Each cable of an outdoor charging box is sealed by a rubber sleeve. This nut squeezes the sleeve and can be undone when a worn cable is replaced.
- It turns on a neck with thread M25 x 1.5, 14 mm long. Take the foot of that thread as z = 0.
- In the neck lies the sleeve, and on it a slotted nylon collet. From z 17.8 to 21.8 mm the collet's outside tapers from 20.6 to 17.8 mm.
- The nut must push the collet onto the sleeve and close its fingers on the jacket.
- The cable is 15.5 mm across and passes through freely.
- Turned by hand, also with wet fingers.
- Pull on the cable is taken by a clamp inside the box.
- Outdoors, -30 to 40 °C; the joint has to reach IP55.
- 60,000 a year, two on each box.

One turn has to do two jobs: press the collet forward and close it. A cone inside the nut does both. It leans 19°, like the collet's taper, so the two bear on each other over 4 mm of length instead of on an edge.

The thread runs from z 0.5 to 15.5 mm and covers 13.5 mm of the neck, which is nine turns. The end hole is 17.1 mm, 0.8 mm clear of the jacket all round.

Outside, the nut narrows from 32 to about 26 mm, following the cone within. Eighteen ribs stand 1.6 mm proud at the wide end and give wet fingers a hold.

I mould it in PA6 with 30% glass, because the nut stays under tension from the squeezed rubber and plain nylon would creep more. The core that forms the thread is unscrewed. The cone and end hole narrow away from it, so they leave on the same core.

The part in CadQuery (millimetres):

```python
"""Gland nut."""

import cadquery as cq

GLAND_D = 25
NUT_AT, NUT_END = 0.5, 24
NUT_INSIDE = [(8.55, NUT_END), (8.55, 22.8), (11.1, 15.5), (GLAND_D / 2, 15.5), (GLAND_D / 2, NUT_AT)]

nut = (
    cq.Workplane("XZ")
    .polyline([(16, NUT_AT), (13.2, NUT_END - 1), (12.2, NUT_END), *NUT_INSIDE])
    .close()
    .revolve(360, (0, 0, 0), (0, 1, 0))
)

rib = (
    cq.Workplane("XY", origin=(15.8, 0, NUT_AT))
    .rect(3.6, 3.2)
    .workplane(offset=NUT_END - 1.5 - NUT_AT)
    .center(-2.2, 0)
    .rect(2, 2.4)
    .loft(ruled=True)
)
ribs = cq.Workplane("XY").polarArray(0, 0, 360, 18).eachpoint(lambda loc: rib.val().moved(loc))

result = nut.union(ribs)
```
